We need a smooth cover over the parachute latch on an aeroplane's flat rear deck. Parachute cords lie across it and must slide off without catching. It has to lift off by hand. We need 30 a year.

Datum is the deck's top, its centreline, and the rear edge of the lid ahead. The servo case below stands from 28 to 48 mm right of centre and from 40 to 80 mm back. The moving linkage reaches 21.7 mm above the deck. A guide, 20 mm wide and 17 mm high, is centred 14 mm right; it starts at 126 mm and runs out to the rear. The cord crosses it from 172 mm back, and that place must stay open. Two 8 mm magnets stand 2 mm proud of the deck, 56 mm each side of centre, 105 mm back. The deck is over 240 mm wide here.

Cords catch on corners, so the cover's shape starts from its edges: a 16 mm radius round the top and 22 mm at the corners in plan. It is routed from foam, hollowed from below and then rounded from above.

It is 124 mm wide and 30 mm high. It runs from 6 to 172 mm behind the lid and stops where the cord's gap begins. The hollow is 24 mm high, 2.3 mm above the linkage, and its side wall passes 2 mm from the servo case.

The walls are 12 mm thick because of the rounding. With them, about 5 mm of foam is left between the hollow's upper edge and the outer radius; 6 mm walls would leave about 2 mm. They also hold the magnets. Each hole is 8.1 mm wide and 5 mm deep: 3 mm for the cover's magnet and 2 mm for the deck's, which locates the cover as a peg.

A notch 21 mm wide and 17.5 mm high clears the guide.

The model, in build123d:

```python
"""Latch cover. x runs to the left from the centreline, y aft with the lid's rear edge at y = 380, z up from the deck's top."""

from build123d import *

RIGHT, LEFT = -1, 1
SIDES = (RIGHT, LEFT)
CUT = Mode.SUBTRACT
ARM_R = 25
MAGNET, MAGNET_HOLE, MAGNET_SEAT = (8, 3), 8.1, 1  # a magnet in a shallow seat stands proud as a peg
LATCH_SERVO = (-38, 430)
BOLT_X = LATCH_SERVO[0] + ARM_R - 1
GUIDE_W = 20
GUIDE_Y = (506, 552)
GUIDE_H = 17
COVER_X, COVER_Y, COVER_H, COVER_R, COVER_WALL = 62, (386, GUIDE_Y[1]), 30, 16, 12
COVER_MAGNETS = [(side * (COVER_X - COVER_WALL / 2), 485) for side in SIDES]


def box(x0, x1, y0, y1, z0, z1, mode=Mode.ADD):
    with Locations(((x0 + x1) / 2, (y0 + y1) / 2, (z0 + z1) / 2)):
        Box(abs(x1 - x0), abs(y1 - y0), abs(z1 - z0), mode=mode)


def rod(d, z0, z1, at=((0, 0),), mode=Mode.ADD):
    with Locations(*[(x, y, (z0 + z1) / 2) for x, y in at]):
        Cylinder(d / 2, abs(z1 - z0), mode=mode)


def rect(x0, x1, y0, y1, r=0, mode=Mode.ADD):
    with Locations(((x0 + x1) / 2, (y0 + y1) / 2)):
        if r:
            RectangleRounded(abs(x1 - x0), abs(y1 - y0), r, mode=mode)
        else:
            Rectangle(abs(x1 - x0), abs(y1 - y0), mode=mode)


with BuildPart() as cover:
    with BuildSketch():
        rect(-COVER_X, COVER_X, *COVER_Y, COVER_R + 6)
    extrude(amount=COVER_H)
    fillet(cover.edges().group_by(Axis.Z)[-1], COVER_R)
    with BuildSketch():
        rect(COVER_WALL - COVER_X, COVER_X - COVER_WALL, COVER_Y[0] + COVER_WALL, COVER_Y[1] - COVER_WALL, 12)
    extrude(amount=COVER_H - 6, mode=CUT)
    box(BOLT_X - GUIDE_W / 2 - 0.5, BOLT_X + GUIDE_W / 2 + 0.5, COVER_Y[1] - 20, COVER_Y[1], 0, GUIDE_H + 0.5, CUT)
    rod(MAGNET_HOLE, 0, 2 * MAGNET[1] - MAGNET_SEAT, COVER_MAGNETS, CUT)

result = cover.part
```
